This cover closes the top of a camera and carries its finder, shoe, controls and strap lugs; 200,000 are needed a year. In mm, with x right from the lens axis, y forward from the sensor and z up from the base, it stands on the front cover at z 68, on M2 screws at (-39.6, -11.5), (40.5, 7.2) and (76.5, 12), the outer two ringed by 3.2 spigots, and meets the rear cover at y -16.5. It takes a circuit board at z 69.5, a mode dial at (-33.9, -3) with a 2 mm lock tooth and eight positions, a 20.4 thumb dial at (72.6, -11.6), an 18.8 power collar at (64.6, 29.2), a 24.2 x 19 window at (38.3, -4.3), a 26 x 19 finder tube centred at z 82.5, a shoe at z 96.4 and, at each end, a lug with a 3.3 shank pulled with 100 N. It also takes 5.8 keys at (55.1, 19.4) and (78.2, 21.8), a 6.6 key at (64.2, 13.7), a speaker at (58.6, -1.9), a 4.5 lamp at (-39.8, 11.1) and, on the hump, a 6.6 key at (-19.8, -20.6) and z 89.5 and a dioptre knob on the right at y -21.1 and z 83.4. It clears the lens mount's boss, 70 across, which is centred at x 0 and z 39 and runs forward from y 8.4.

So many seats in one shell, with 100 N at each end, call for a casting: aluminium A380, die cast with a slide for the back of the finder hump, then drilled and tapped in a jig and painted.

- The deck is 1.6 mm thick. It grows to 3 mm at the lugs, where the shank bears with 100/(3.3 x 2.7) = 11 MPa, and to 3 mm under the shoe, for its four M1.6 threads.
- The recess of the right lug lies over the hollow, with its floor at z 69.6. A pad inside like the left lug's, which starts at z 69.8, would leave a slot of 1.2 x 7.6 mm into the camera, and side walls of only 0.3 to 0.5 mm. So the right pad goes down to z 68, for a floor of 1.6 mm, and is 11 mm wide, for side walls of 1.6 mm. The circuit board's edge is at x 82.4 there, so its designer is asked to notch it back to x 78.5 from y -3.6 to 8, which clears the pad by 0.3 mm at each side.
- Two 3.3 mm holes fit the spigots and place the cover; the screws only clamp.
- Bosses come down to z 69.5 for the board, so that switches and buttons share one height.
- The mode dial's lock works in a raised drum, 16 mm across, with eight notches about 2.3 mm wide, 45 degrees apart.
- The hump has two flat, leaning cheeks, which draw from the die, and its facets run between arches.
- The thumb dial's recess is open at the rear corner, where the thumb reaches it.

The model, in build123d:

```python
"""Top cover."""

import math
from functools import cache
from build123d import *

LEFT = -49
RIGHT = 85.5
FRONT = 12.5
JOINT = -16.5  # front and top covers meet the rear cover
SEAM = 68
DECK = 79
WALL = 1.6
DRAFT = 1
SPIGOT = (3.2, 0.8)  # round two screws of each joint; it places one cover on the other
CORNER_R = 9
GRIP_ROOT, GRIP_NOSE, GRIP_SHOULDER = 46.2, (49, 44.6, 14), (33, 17)
GRIP_DOME = [(SEAM, 0), (70.9, 0.5), (73.5, 1.8), (75.4, 3.7), (76.4, 6)]  # height, inset
GRIP_ROOF = [(66.9, 1.6), (70.3, 2), (72.5, 3), (74, 4.6), (74.8, 6.4)]
DECK_STEP = [(80.7, 8.2, 8), (52, 8.5, 2), (47, FRONT, 2)]
DECK_EDGE = [(SEAM, 0), (70.5, 0.1), (78.4, 2.3), (DECK, 2.9)]
DECK_ROOF = [(SEAM - 1, WALL), (70.3, 1.7), (DECK - WALL, 3.7)]
HUMP_BACK = -29.8
HUMP_FOOT = [(23.1, -36), (23.4, -18), (22.4, FRONT - 0.15)]  # right half of its plan, from back to front
CHEEK, CHEEK_Z, CHEEK_LEAN = [(20.5, -45), (10.3, 20)], 97.8, 20.5  # the flat sides: right edge at a height, and lean
HUMP_ARCHES = [(-36, 98.7, 0, 2.3), (-4, 98.7, 2.2, 2.3), (-0.1, 96, 0.6, 0.8), (7.3, 84, 0, 0.3), (10.2, 83, 0, 5.5), (12.6, 76.6, 0, 8.2)]
HUMP_ROOF = [(-40, SEAM - 1), (7.9, SEAM - 1), (7.4, 80.6), (-1.4, 94.6), (-5, 96.3), (-40, 96.3)]  # y and z
AXIS = 39
FLANGE = 16
BOSS_R = 35
INDEX_D = 1.8
MODE_INDEX = (-20.6, 84.5)
POWER_INDEX = (71, 18.7)
MOUNT_BACK = 8.4
TOP_Z = 69.5
TOP_BOARD_SCREWS = [(-24.3, -10.5), (23.6, -8), (56, -10), (54.5, 11.5), (52.2, 24.6), (76.3, 29.3)]  # the last two flank the power collar
KEY_STACK = 3.1
SMALL_KEY = (5.8, 4.8)
LARGE_KEY = (6.6, 4.8)
RECORD_AT, ISO_AT, EV_AT = (55.1, 19.4), (64.2, 13.7), (78.2, 21.8)
MODE_AT = (-33.9, -3)
MODE_STEPS = 8
LOCK_Z = 81
LOCK_TOOTH = 2
DRUM_R = 8
REAR_DIAL_AT = (72.6, -11.6)
REAR_DIAL_D = 20.4
SHELF_Z = 74.2
POWER_AT = (64.6, 29.2)
POWER_D = 18.8
POWER_Z = 75.3
STATUS_AT, STATUS, GLASS_T = (38.3, -4.3), (24.2, 19), 0.8
SPEAKER_AT, SPEAKER_PITCH = (58.6, -1.9), 1.8
LAMP_AT, LAMP_TILT = (-39.8, 11.1, 75), 16
FINDER_SCREWS = [(-17, 89.6), (17, 89.6)]
MONITOR_AT, MONITOR_TILT, MONITOR_WALL = (-19.8, -20.6, 89.5), 20, 2.6
KNOB_AT = (-21.1, 83.4)
KNOB_SEAT = 22.3
KNOB_WALL = 19.6
STAR_D = 6.4
STAR_DEPTH = 0.9
SHOE_Y = (-24.8, -8.4)
SHOE_Z = 96.4
SHOE_SCREWS, SHOE_FLOOR, SHOE_CONTACT_D = [(x, y) for x in (-4.5, 4.5) for y in (-5.2, 5.2)], 3, 6
LUG_Z = 73.5
LEFT_LUG = (-48.6, -5)
RIGHT_LUG = (82, 2.2)
LUG_WALL = 3
LUG_SHANK, LUG_PEG, LUG_PEG_Y = 3.3, (1.2, 1), -2.8
TOP_SCREWS, TOP_LEDGE = [(-39.6, -11.5), (40.5, 7.2), (76.5, 12)], (66, SEAM)
PITCH = {1.6: 0.35, 2: 0.4}
CUT, KEEP = Mode.SUBTRACT, Mode.INTERSECT
X, Y, Z = Vector(1, 0, 0), Vector(0, 1, 0), Vector(0, 0, 1)
ALL = (-200, 200)


def sin(degrees):
    return math.sin(math.radians(degrees))


def cos(degrees):
    return math.cos(math.radians(degrees))


def tan(degrees):
    return math.tan(math.radians(degrees))


def polar(r, angle):
    return r * cos(angle), r * sin(angle)


def aim(origin, z_dir, x_dir=None):
    """A place whose z points along z_dir."""
    return Plane(origin=origin, x_dir=x_dir or (Y if abs(z_dir.X) > 0.9 else X), z_dir=z_dir).location


def way(place, direction=Z):
    return (place * Pos(direction)).position - place.position


def fore(y, x=0, w=0):
    return aim((x, y, AXIS + w), Y)


def side(x, y):
    """Where the drafted side wall that starts at x stands at y."""
    return x - math.copysign(tan(DRAFT), x) * (y - JOINT)


SHOE = Pos(0, sum(SHOE_Y) / 2, SHOE_Z)
MONITOR = aim(MONITOR_AT, Vector(-cos(MONITOR_TILT), 0, sin(MONITOR_TILT)))
LAMP = aim(LAMP_AT, Vector(0, cos(LAMP_TILT), sin(LAMP_TILT)))
LUG_PLACES = [aim((*at, LUG_Z), Vector(sign * cos(DRAFT), 0, sin(DRAFT)), Y * sign) for at, sign in ((LEFT_LUG, -1), (RIGHT_LUG, 1))]


def outline(corners, inset=0):
    """A face from corners (x, y, radius) that run anticlockwise, moved in by inset."""
    points, bends = [Vector(*c[:2]) for c in corners], []
    for k, (point, corner) in enumerate(zip(points, corners)):
        a, b = (point - points[k - 1]).normalized(), (points[(k + 1) % len(points)] - point).normalized()
        half = math.atan2(a.cross(b).Z, a.dot(b)) / 2
        inward, sign = Z.cross(a + b).normalized(), math.copysign(1, half)
        point = point + inward * (inset / math.cos(half))
        r = max(corner[2] - sign * inset, 0.4) if corner[2:] else 0
        reach = r * abs(math.tan(half))
        bends.append((point - a * reach, point + inward * (sign * r * (1 / math.cos(half) - 1)), point + b * reach, r))
    edges = []
    for k, (start, middle, end, r) in enumerate(bends):
        edges.append(Edge.make_line(bends[k - 1][2], start))
        if r:
            edges.append(Edge.make_three_point_arc(start, middle, end))
    return Face(Wire(edges))


def oblong(w, h, r=0, x=0, y=0):
    return [(x + i * w / 2, y + j * h / 2, r)[: 3 if r else 2] for i, j in ((-1, -1), (1, -1), (1, 1), (-1, 1))]


def lofted(levels, at=Pos(), ruled=True):
    """A solid through levels (height, corners, inset)."""
    return at * Solid.make_loft([(Pos(0, 0, h) * outline(corners, inset)).outer_wire() for h, corners, inset in levels], ruled)


def prism(corners, low, high, at=Pos(), inset=0):
    return at * Solid.extrude(Pos(0, 0, low) * outline(corners, inset), Z * (high - low))


def tapered(corners, start, end, at=Pos(), draft=DRAFT):
    """A prism that narrows from start to end."""
    return lofted([(start, corners, 0), (end, corners, abs(end - start) * tan(draft))], at)


def block(xs, ys, zs, at=Pos()):
    (x0, x1), (y0, y1), (z0, z1) = sorted(xs), sorted(ys), sorted(zs)
    return at * Pos(x0, y0, z0) * Solid.make_box(x1 - x0, y1 - y0, z1 - z0)


def turned(profile, at=Pos(), angles=(0, 360)):
    """The profile (radius, height) revolved about z."""
    face = Face(Wire.make_polygon([(r, 0, z) for r, z in profile]))
    return at * Rot(0, 0, angles[0]) * Solid.revolve(face, angles[1] - angles[0], Axis.Z)


def post(d, start, end, at=Pos(), draft=0):
    """A round post, d across at start, that widens toward end."""
    return turned([(0, start), (d / 2, start), (d / 2 + abs(end - start) * tan(draft), end), (0, end)], at)


def hole(at, d, depth, **more):
    """A drilled hole that goes in against the z of its place."""
    return dict(at=tuple(at.position), along=tuple(-way(at)), d=d, depth=depth, **more)


def tapped(at, size, grip):
    """A thread for a screw that goes grip deep."""
    pitch = PITCH[size]
    return hole(at, size - pitch, grip + 3.2 * pitch, tap=size, tap_depth=grip + 1.5 * pitch)


def drill(holes):
    cuts = []
    for h in holes:
        r, mouth = h.get("ream", h["d"]) / 2, h.get("countersink", 0) / 2
        wall = [(mouth + 0.6, -0.6), (r, mouth - r)] if mouth else [(r, -0.3)]
        if "tap" in h:
            wall = [(h["tap"] / 2, -0.3), (h["tap"] / 2, h["tap_depth"]), (r, h["tap_depth"])]
        cuts.append(turned([(0, wall[0][1]), *wall, (r, h["depth"]), (0, h["depth"] + 0.6 * r)], aim(h["at"], Vector(h["along"]))))
    add(cuts, mode=CUT)


def body_plan():
    return [(side(LEFT, -30), -30), (side(RIGHT, -30), -30), (side(RIGHT, FRONT), FRONT), (side(LEFT, FRONT), FRONT, CORNER_R)]


def grip_plan(inward=0, nose=0, shoulder=0):
    (x, y, r), front = GRIP_NOSE, GRIP_SHOULDER[0] - shoulder
    slope = (x - GRIP_ROOT) / (y - FRONT)
    return [(GRIP_ROOT + inward - slope * (FRONT + 30), -30), (side(RIGHT, -30), -30), (side(RIGHT, front), front, GRIP_SHOULDER[1]), (x + inward - slope * nose, y - nose, r)]


def index_dot(at):
    """A raised mark that the mode dial or the power collar is set by."""
    r = INDEX_D / 2
    return turned([(0, -2), (r + 0.05, -2), (r, -0.3), (r - 0.4, 0), (0, 0)], at)


def deck_plan():
    return [body_plan()[0], (DECK_STEP[0][0], -30), *DECK_STEP, body_plan()[3]]


def both_sides(right_half):
    return right_half + [(-x, y) for x, y in reversed(right_half)]


def cheeks(wall=0):
    return lofted([(z, both_sides(CHEEK), wall / cos(CHEEK_LEAN) + (z - CHEEK_Z) * tan(CHEEK_LEAN)) for z in (SEAM - 1, 100)])


def hump_foot(wall=0):
    return lofted([(z, both_sides(HUMP_FOOT), wall + (z - SEAM) * tan(1.5)) for z in (SEAM - wall, 100)])


def arch(y, z, back, drop, half=24):
    left, right = ((x, y - back, z - drop) for x in (-half, half))
    legs = Wire.make_polygon([right, (half, y - back, SEAM - 1), (-half, y - back, SEAM - 1), left], close=False)
    return Wire([Edge.make_three_point_arc(left, (0, y, z), right), *legs.edges()])


def hump():
    """Its facets run from arch to arch between two flat cheeks; a skirt blends these into the deck."""
    with BuildPart() as body:
        add(cheeks())
        add(lofted([(z, both_sides([(23.3, -45), (23.3, -17), (21.2, 25)]), z - DECK + 0.3) for z in (SEAM - 0.5, DECK + 5)]))
        add(hump_foot(), mode=KEEP)
        add(Solid.make_loft([arch(*sizes) for sizes in HUMP_ARCHES], True), mode=KEEP)
        add(block(ALL, (HUMP_BACK, -50), ALL), mode=CUT)
    return body.part


def lug_pad(at, inner, outer, r=4.1):
    """A pad with a round top, seen along a strap lug."""
    return prism([(-r - 0.2, -3.7), (r + 0.2, -3.7), (r, r, r - 0.2), (-r, r, r - 0.2)], inner, outer, at)


@cache
def top_room():
    with BuildPart() as room:
        add(lofted([(z, deck_plan(), inset) for z, inset in DECK_ROOF]))
        add(lofted([(z, grip_plan(), inset) for z, inset in GRIP_ROOF], ruled=False))
        add(block(ALL, (JOINT, -50), ALL), mode=CUT)
        add(prism(HUMP_ROOF, *ALL, Plane.YZ.location) & hump_foot(WALL + 0.1) & cheeks(WALL + 0.1))
        add(post(2 * DRUM_R - 2.8, LOCK_Z, SEAM, Pos(*MODE_AT), 2))
        add(post(2 * BOSS_R + 0.4, MOUNT_BACK - 0.3, FLANGE, fore(0)) & block(ALL, ALL, (SEAM - 1, DECK)))
        add(post(REAR_DIAL_D + 4, SHELF_Z - WALL, DECK, Pos(*REAR_DIAL_AT), 3), mode=CUT)
        add(post(POWER_D + 3, POWER_Z - WALL, DECK, Pos(*POWER_AT), 3), mode=CUT)
        add(tapered(oblong(44, 36, 0, 0, SHOE_Y[1] - 15.2), 100, SHOE_Z - SHOE_FLOOR, draft=3), mode=CUT)
        add(tapered(oblong(STATUS[0] + 2.2, STATUS[1] + 2.2, 2, *STATUS_AT), DECK, DECK - GLASS_T - 1.3, draft=3), mode=CUT)
        add(lug_pad(LUG_PLACES[0], -LUG_WALL, 6), mode=CUT)
        # The right pad goes down to the seam, and closes the floor and sides of its lug's recess
        add(prism([(-5.4, -7), (5.4, -7), (5.6, 4.1), (-5.6, 4.1)], -LUG_WALL, 6, LUG_PLACES[1]), mode=CUT)
        for at in LUG_PLACES:
            add(lug_pad(at, -LUG_WALL - 4, -LUG_WALL, 2.8))
    return room.part


def knob_recess():
    """It is open at the top; the tooth at its foot stands in the star wheel of the dioptre knob."""
    r, depth = STAR_D / 2, STAR_DEPTH
    section = [(-r - 0.3, -r - 0.2, 2), (-0.55, -r - 0.2), (0, depth - r - 0.2), (0.55, -r - 0.2), (r + 0.3, -r - 0.2, 2), (r + 0.6, 9), (-r - 0.6, 9)]
    return prism(section, 0, 3, aim((KNOB_SEAT, *KNOB_AT), Vector(cos(0.6), 0, sin(0.6))))


@cache
def top_casting():
    top_keys = [(RECORD_AT, SMALL_KEY[0]), (EV_AT, SMALL_KEY[0]), (ISO_AT, LARGE_KEY[0])]
    with BuildPart() as hollow:
        add(top_room())
        for at, d in top_keys:
            add(post(d + 2.6, TOP_Z + KEY_STACK, DECK, Pos(*at), 2), mode=CUT)
        for at in TOP_BOARD_SCREWS:
            add(post(4, TOP_Z, DECK + 1, Pos(*at), 2), mode=CUT)
        for x, z in FINDER_SCREWS:
            add(tapered(oblong(14, 14, 0, x + math.copysign(4.8, x), HUMP_BACK - 2.2), 100, z - 2.3), mode=CUT)
        add(tapered(oblong(10, 9.4, 0, KNOB_WALL + 5 - (100 - KNOB_AT[1]) * tan(0.6), KNOB_AT[0]), 100, KNOB_AT[1] - 4.4, draft=0.6), mode=CUT)
        add(tapered(oblong(20, 10, 0, *MONITOR_AT[:2]), 100, MONITOR_AT[2] - 5.4) & block(ALL, ALL, (-MONITOR_WALL, 9), MONITOR), mode=CUT)
    with BuildPart() as cover:
        add(lofted([(z, deck_plan(), inset) for z, inset in DECK_EDGE]))
        add(lofted([(z, grip_plan(), inset) for z, inset in GRIP_DOME], ruled=False))
        add(block(ALL, (JOINT, -50), ALL), mode=CUT)
        add(hump())
        add(tapered(oblong(24.4, 20.2, 1.2, 0, SHOE_Y[1] - 7.8), 96.5, 99.3, draft=8))
        add(post(2 * DRUM_R, LOCK_Z + 1.3, DECK - 1, Pos(*MODE_AT), 3))
        index = Pos(MODE_INDEX[0], MODE_AT[1], MODE_INDEX[1])  # round boss of the mode dial's index, tied to the cheek by a web
        add(turned([(0, -6), (1.7, -6), (1.45, -0.4), (1.1, 0), (0, 0)], index))
        add(tapered(oblong(2.6, 2, 0, 1.3), -5, -0.9, index, 3))
        add(index_dot(index * Pos(0, 0, 0.4)))
        add(index_dot(Pos(*POWER_INDEX, GRIP_DOME[-1][0] + 0.3)))
        add(turned([(0, SEAM), (POWER_D / 2 + 1.1, SEAM), (POWER_D / 2 + 1, 72), (POWER_D / 2 + 0.2, POWER_Z), (0, POWER_Z)], Pos(*POWER_AT)))
        add(post(SMALL_KEY[0] + 2.1, 77, 74, Pos(*RECORD_AT), 20))
        add(knob_recess(), mode=CUT)
        for at in LUG_PLACES:
            add(lug_pad(at, -LUG_WALL - 2.5, 0))
            add(prism([(-3.8, -3.9), (3.8, -3.9), (4.1, 9), (-4.1, 9)], 0, 9, at), mode=CUT)
        add(post(REAR_DIAL_D + 0.6, SHELF_Z, DECK + 1, Pos(*REAR_DIAL_AT), 2), mode=CUT)
        add(block((REAR_DIAL_AT[0], 99), (REAR_DIAL_AT[1] + 5, -30), (SHELF_Z, 99)), mode=CUT)
        add(post(POWER_D + 0.5, POWER_Z, DECK, Pos(*POWER_AT), 10), mode=CUT)
        add(tapered(oblong(21.8, 32, 0, 0, SHOE_Y[1] - 15.4), 100, SHOE_Z, draft=2), mode=CUT)
        add(lofted([(DECK - GLASS_T, oblong(*STATUS, 1, *STATUS_AT), -0.12), (DECK + 1, oblong(*STATUS, 1, *STATUS_AT), -0.2)]), mode=CUT)
        add(hollow.part, mode=CUT)
        for at, top in zip(TOP_SCREWS, (78, 78, 75.5)):
            add(post(5, TOP_LEDGE[1], top, Pos(*at), 2))
        add(lofted([(75, oblong(*STATUS, 2, *STATUS_AT), 1.45), (DECK, oblong(*STATUS, 2, *STATUS_AT), 1.3)]), mode=CUT)
        for at, d in top_keys:
            add(post(d + 0.25, TOP_Z + KEY_STACK - 0.5, DECK, Pos(*at), DRAFT), mode=CUT)
        for at, d in top_keys[1:]:
            add(post(d + 0.8, 75.6, DECK, Pos(*at), 40), mode=CUT)
        add(post(13.5, TOP_Z, DECK, Pos(*POWER_AT), DRAFT), mode=CUT)
        add(post(7, TOP_Z, DECK, Pos(*REAR_DIAL_AT), DRAFT), mode=CUT)
        add(post(8.8, DECK, 90, Pos(*MODE_AT), DRAFT), mode=CUT)
        for k in range(MODE_STEPS):  # notches of the dial's lock
            add(tapered(oblong(4.3, LOCK_TOOTH + 0.3, 0, 4.1), LOCK_Z + 2, LOCK_Z - 1, Pos(*MODE_AT) * Rot(0, 0, 360 / MODE_STEPS * k)), mode=CUT)
        add(post(SHOE_CONTACT_D + 0.3, -SHOE_FLOOR - 1, 1, SHOE, DRAFT), mode=CUT)
    return cover.part


TOP_HOLES = [
    *[hole(Pos(*SPEAKER_AT, DECK) * Pos(*at), 1, 2) for at in [(0, 0)] + [polar(SPEAKER_PITCH, 60 * k) for k in range(6)]],
    hole(Pos(*SPEAKER_AT, DECK) * Pos(*polar(3.3, 172)), 0.8, 2),
    hole(LAMP * Pos(0, 0, 0.2), 4.5, 2.6),
    hole(MONITOR * Pos(0, 0, 0.6), 6.9, MONITOR_WALL + 0.8),
    hole(aim((KNOB_SEAT, *KNOB_AT), X), 3.7, 3.2),
    *[hole(at, LUG_SHANK + 0.1, LUG_WALL + 0.3) for at in LUG_PLACES],
    *[hole(at * Pos(0, LUG_PEG_Y), LUG_PEG[0] + 0.1, LUG_PEG[1] + 0.2) for at in LUG_PLACES],
    *[tapped(SHOE * Pos(x, y), 1.6, SHOE_FLOOR + 0.2) for x, y in SHOE_SCREWS],
    *[tapped(aim((x, HUMP_BACK, z), -Y), 1.6, 2.5) for x, z in FINDER_SCREWS],
    *[tapped(aim((x, y, TOP_Z), -Z), 1.6, 3) for x, y in TOP_BOARD_SCREWS],
    *[tapped(aim((x, y, SEAM), -Z), 2, 4) for x, y in TOP_SCREWS],
    *[hole(aim((x, y, SEAM), -Z), SPIGOT[0] + 0.1, SPIGOT[1] + 0.1) for x, y in TOP_SCREWS[::2]],
]

with BuildPart() as cover:
    add(top_casting())
    drill(TOP_HOLES)

result = cover.part
```
